- Links a rover's steering servo to one front wheel.
- Datum: the centre of the inner ball. The outer ball's centre is 357 mm away when the wheel points straight ahead.
- Each ball belongs to a bought end with an M12 shank, whose thread runs from 17.5 to 46 mm from the ball. Ends with left-hand threads can be had. A 6 mm lock nut must fit on each shank.
- Toe must be set with the rod in place, without taking a ball joint apart.
- A fabric gaiter is tied round the rod where it passes the body's wall.
- The servo can push or pull with 1.4 kN.
- Mud, water and knocks from stones.
- 40 pieces a year.

The wheel's direction is set by the rod's length, so the rod is a turnbuckle: a right-hand M12 thread at one end and a left-hand one at the other. Turning it draws both ends in or out. Hexagon bar gives the spanner a grip anywhere along the rod, with no flats to mill.

The bar is 6061-T6, 19 mm across flats. This leaves 3.5 mm of wall over the M12 thread. Strength is no problem: 1,400 N on 199 mm² beside the thread is 7 MPa, and the rod would buckle only near 42 kN.

It is sawn to 303 mm, which puts each end 27 mm from its ball. The shanks then sit 19 mm deep, and the lock nut has about 9 mm of thread to stand on. The threads are 24 mm deep, so each shank can go in another 3.5 mm, until the lock nut reaches the end of the shank's thread. The ends are faced and chamfered, and the threads stay free of anodising.

The model, in CadQuery:

```python
"""Tie rod. A turnbuckle of hexagon bar: the thread at +z is left-handed, so that a spanner sets the toe.

The origin is the rod's middle, with z along the rod toward the wheel; the inner ball's centre lies at about z = -178.
"""

import math
import cadquery as cq

PITCH = {3: 0.5, 4: 0.7, 5: 0.8, 6: 1, 8: 1.25, 10: 1.5, 12: 1.75, 16: 2}
AXLE_X = 450
HUB_Z = 150
KINGPIN_Y = 400
BALL_RISE = 15
BALL_SHANK = 12
ARM_Z = 0
ARM_T = 15
STEER_BALL = (-80, -42)
SERVO_Z = 210
DROP_R = 70
DROP_SPREAD = 18
TIE_INNER = (AXLE_X + STEER_BALL[0], DROP_SPREAD, SERVO_Z + DROP_R)
TIE_OUTER = (AXLE_X + STEER_BALL[0], KINGPIN_Y + STEER_BALL[1], HUB_Z + ARM_Z + ARM_T / 2 + BALL_RISE)
TIE_ROD_FLATS, TIE_ROD_GAP, TIE_ROD_TAP = 19, 27, 24
TIE_ROD_L = round(math.dist(TIE_INNER, TIE_OUTER) - 2 * TIE_ROD_GAP)


def tapped(body, m, face, depth, beyond=3):
    """A blind thread, and its core hole some pitches deeper."""
    return (
        body.faces(face).workplane().hole(m, depth)
        .faces(face).workplane().hole(round(m - PITCH[m] + 0.01, 1), depth + beyond * PITCH[m])
    )


r, end = TIE_ROD_FLATS / 2 - 0.5, TIE_ROD_L / 2
turned = (
    cq.Workplane("XZ")
    .polyline([(0, -end), (r, -end), (r + 3, 3 - end), (r + 3, end - 3), (r, end), (0, end)])
    .close()
    .revolve(360, (0, 0), (0, 1))
)
rod = (
    cq.Workplane("XY")
    .polygon(6, TIE_ROD_FLATS / math.cos(math.radians(30)))
    .extrude(end, both=True)
    .intersect(turned)
)
for face in (">Z", "<Z"):
    rod = tapped(rod, BALL_SHANK, face, TIE_ROD_TAP)

result = rod
```
